A robot's hand shows its state by a glowing ring that people can see from all sides. This part is the ring.

- It sits in a groove between the hand's housing and the tool flange. Datum: the housing's rim, z = 0; the flange's lip lies at z = 6.
- Inside it is the flange's spigot, 81.96 mm across. Outside, it should be flush with both neighbours at 89.6 mm.
- Light comes out of the spigot through eight 3 mm holes, spaced evenly, with their centres at z = 1.7.
- Housing and flange are screwed together metal to metal. The ring must carry none of that force.
- It must not rattle or turn, and it is wiped with a damp cloth.
- One per robot, 100 a year.

The job is to spread eight points of light, so the material must scatter light as well as pass it: green-tinted opal acrylic. Clear acrylic would show eight spots. The holes lie 32 mm apart behind 3.7 mm of wall, so even opal will glow brightest at each of them; one ring must be tried with the lamps lit before the rest are milled. At a hundred a year a mould does not pay. The ring is milled from plate, held by tape, because clamps would bend a wall only 3.7 mm thick.

It is 5.8 mm tall in a 6 mm groove. The 0.2 mm gap keeps the screws' force in the metal and off the brittle plastic. The bore is 82.2 mm, 0.12 mm clear of the spigot all round, so it slips on without stress.

The ring is glued to the flange's lip with an unbroken line all round, which stops rattle and rotation, keeps water out on that side and leaves the gap at the housing's side. The outside is 89.6 mm, flush with its neighbours, so knocks land on metal as well. All eight holes open behind the ring, since their lower edge at z = 0.2 meets its lower face.

Left open, the 0.2 mm gap would let water from the damp cloth creep in to the lamps, whose holes begin at its inner edge. So it is sealed all round with neutral-cure silicone. Paste can't be pushed surely into so thin a slot from outside, so a 1 mm bead is laid on the ring's lower face, 1 mm in from the outer edge, before the flange goes on. Pressed to 0.2 mm, it spreads about 2 mm to each side: it comes out all round, where it is wiped off flush, and stops some 0.7 mm short of the bore. The screws are tightened while it is wet, so it flows until metal meets metal, and once cured it carries none of their force.

The model, in build123d:

```python
"""Lamp ring. z runs from the housing toward the flange; the housing's rim, z = 0 in the brief, is at z = 45 here."""

import math
from dataclasses import dataclass
from build123d import *

JOINT_GAP, BAND_T = 0.5, 0.5


@dataclass(frozen=True)
class Core:
    """A power socket faces clockwise: it has an angle, and its mouth lies so far out and across."""

    prefix: str
    journal: float  # bore of the rotor's bearing, 6804 or 6806
    tube_bearing: float  # outside of the cable tube's bearing, 6702 or 6705
    board_d: float
    standoff: float
    standoffs: tuple  # radius and angles
    edge: tuple  # 48 V socket for the barrel's branch
    middle: tuple  # 48 V socket for the cable tube
    plug: tuple  # their plugs: how far plus lies outside minus, height and length
    motor: tuple  # the motor's socket
    motor_plug: tuple  # its length, and where each lead lies out and up
    bus: tuple  # angle of the socket at the edge; radius and angle of the upright one
    angles: tuple  # of the brake's socket, the motor's lead hole and the camera's lead
    level: float  # leads cross the board that far over it

    tail = property(lambda c: c.journal - 0.5)
    flats = property(lambda c: c.journal - 1.8)
    hub_seat = property(lambda c: c.journal - 2)
    board_hole = property(lambda c: c.journal - 3)
    shaft_bore = property(lambda c: c.journal - 4)
    tube = property(lambda c: c.journal - 5)
    tube_end = property(lambda c: c.journal - 6)
    tube_bore = property(lambda c: c.journal - 8)
    bearing = property(lambda c: c.journal + 12)
    ring_d = property(lambda c: c.journal + 14.5)

    def piece(self, name):
        return (self.prefix + name).capitalize()


WRIST_CORE = Core("", 20, 21, 66, 10, (21.5, (60, 180, 300)), (8, 24.5, -3.2), (248, 24.5, -3.2), (5, 2.6, 10), (128, 25.2, -3.2), (9, ((-3.5, 2.6), (0, 2.6), (3.5, 2.6))), (46, 27.6, 290), (169, 82, 15), 13.5)


@dataclass(frozen=True)
class Joint:
    """One size of arm joint. Its z runs from the barrel's mouth toward the cap, its x toward the next link."""

    name: str
    mouth_r: float
    end_r: float
    length: float
    edge_r: float
    split: tuple  # height and slant of the barrel's end
    cap_split: tuple  # the same for the cap's rim
    boss_r: float
    boss_start: float
    neck_r: float
    band_w: float
    wall: float
    cap_grip: float
    bulkhead: float
    screw: int
    flange: tuple  # reducer: diameter, thickness, bolt circle, screws
    body_d: float
    depth: float
    out_z: float
    output: tuple  # reducer: diameter, bolt circle, screws of class 12.9, whose grip drives the hub
    shaft: tuple  # reducer: bore, outside
    ratio: int
    motor: tuple  # stator, air gap, rotor bore, stack, end turns, lead
    can_screw: float
    brake: tuple  # diameter, height
    hub: tuple  # radius, plate, radial screws
    key: tuple  # the hub's radial dowels: diameter, length
    lengths: tuple  # of the flange, output, radial, cap and brake screws
    core: Core

    seat = property(lambda j: j.flange[1] + j.screw + JOINT_GAP)
    face = property(lambda j: j.seat - j.out_z)
    hub_end = property(lambda j: j.face - j.hub[1])
    radial_z = property(lambda j: -JOINT_GAP - j.band_w / 2)
    back = property(lambda j: j.seat + j.depth)
    can_seat = property(lambda j: j.back - PILOT)
    input_end = property(lambda j: j.back + j.motor[4] - 2)
    stack_z = property(lambda j: j.input_end + 4)
    stack_end = property(lambda j: j.stack_z + j.motor[3])
    bearing_z = property(lambda j: j.stack_end + j.motor[4] + 1.5)
    can_end = property(lambda j: j.bearing_z + BEARING_W + 1.5)
    can_r = property(lambda j: j.motor[0] / 2 + j.can_screw - 0.5)
    can_screw_r = property(lambda j: j.can_r + j.can_screw * 0.9 + 0.1)
    brake_end = property(lambda j: j.can_end + j.brake[1])
    brake_screw_r = property(lambda j: j.brake[0] / 2 - 3.5)
    board_z = property(lambda j: j.brake_end + j.core.standoff)
    ring_z = property(lambda j: j.board_z + BOARD_T + RING_GAP)

    def radius(self, z):
        return self.mouth_r - (self.mouth_r - self.end_r) * z / self.length

    def bosses(self):
        """x, y and the height of the barrel's end at each of the cap's three screws."""
        return [(x, y, self.split[0] + x * math.tan(math.radians(self.split[1]))) for x, y in circle(self.boss_r, 3, self.boss_start)]


SMALL = Joint("Small", 46, 43.5, 113, 7, (82, 24), (88, 20), 38, 60, 44.3, 8.5, 4, 12, 8, 3, (84, 7, 74, 12), 64, 24.5, 20, (54, 40, 12), (19, 24), 100, (50, 35, 26, 18, 4, 1.4), 2.5, (52, 10), (38.5, 5, 12), (4, 10), (12, 10, 10, 20, 12), WRIST_CORE)
PILOT = 3
BEARING_W = 7
BOARD_T = 1.6
RING_GAP = 1.3
LAMP_Z, LAMP_H, LAMP_PLAY = 45, 6, 0.2
LAMP_R = 41


def circle(r, count, start=0.0):
    return [(r * math.cos(math.radians(start + 360 * k / count)), r * math.sin(math.radians(start + 360 * k / count))) for k in range(count)]


def outline(points, plane=Plane.XY):
    with BuildSketch(plane) as sketch:
        with BuildLine():
            Polyline(*points, close=True)
        make_face()
    return sketch.sketch


def turn(profile, mode=Mode.ADD):
    """Revolves points (radius, z) about z."""
    revolve(outline([(-r, z) for r, z in profile], Plane.XZ), Axis.Z, mode=mode)


def ring(inner, outer, low, high):
    return [(inner, low), (outer, low), (outer, high), (inner, high)]


HAND_R = SMALL.neck_r + BAND_T
inner = 2 * LAMP_R + 0.2
outer = 2 * HAND_R
low = LAMP_Z + LAMP_PLAY  # silicone seals the gap under it
high = LAMP_Z + LAMP_H

with BuildPart() as sleeve:
    turn(ring(inner / 2, outer / 2, low, high))

result = sleeve.part
```
